Design the upright that carries a robot's shoulders, screen and head. Heights are from the floor, other sizes from the body's axis. It stands on a 4 mm steel waist plate whose top is at 867 mm, and meets the underside of a 30 mm square steel shoulder bar at 1,198 mm. Two steel gussets lie flat against its sides at x ±20, and a sheet for electronics lies against its back, 20 mm behind the axis. The screen and a guest leaning on it give 194 N downwards, 227 mm ahead. At the same time someone may push forwards with 75 N at 1,300 mm. It must not sway visibly. Indoors, 300 a year.

The neighbours ask for flat faces 20 mm from the axis, so a 40 mm square tube fits as bought. It is sawn square to 1,198 − 867 = 331 mm and needs no other work. Mild steel lets it be welded to the plate, bar and gussets, which are steel too.

The worst section is the foot. Leaning gives 194 x 0.227 = 44 N m and the push 75 x 0.433 = 32 N m. A 1.5 mm wall has a section modulus of about 2,800 mm³, so the stress is 76,000 / 2,800 = 27 MPa against 235 MPa yield. A guest who leans with 150 N on one corner of the screen, 267 mm off the middle, bends the tube sideways as well: 40 N m add 14 MPa, still far below yield. The closed section also resists twisting when someone pushes one side of the screen back. A thicker wall would only add weight high up in a body that must not tip.

The part in FreeCAD (millimetres):

```python
"""Spine tube. Z = 0 is its foot, on top of the waist plate, 867 above the floor."""

import FreeCAD as App
import Part
from FreeCAD import Vector

WAIST_Z = 854
WAIST_BAND = 9
SHOULDER_AT = (156, -5, 1213)
MAST = 40
MAST_WALL = 1.5
BAR = 30
FRAME_T = 4
FRAME_Z = WAIST_Z + WAIST_BAND
BAR_Z = SHOULDER_AT[2]
SPINE_L = BAR_Z - BAR / 2 - FRAME_Z - FRAME_T
side = MAST
long = SPINE_L


def rounded_bar(width, radius):
    bar = Part.makeBox(width, width, long, Vector(-width / 2, -width / 2, 0))
    upright = [e for e in bar.Edges if abs(e.BoundBox.ZLength - long) < 0.01]
    return bar.makeFillet(radius, upright)


outer = rounded_bar(side, 2 * MAST_WALL)
inner = rounded_bar(side - 2 * MAST_WALL, MAST_WALL)
tube = outer.cut(inner)

result = tube
Part.show(result)
```
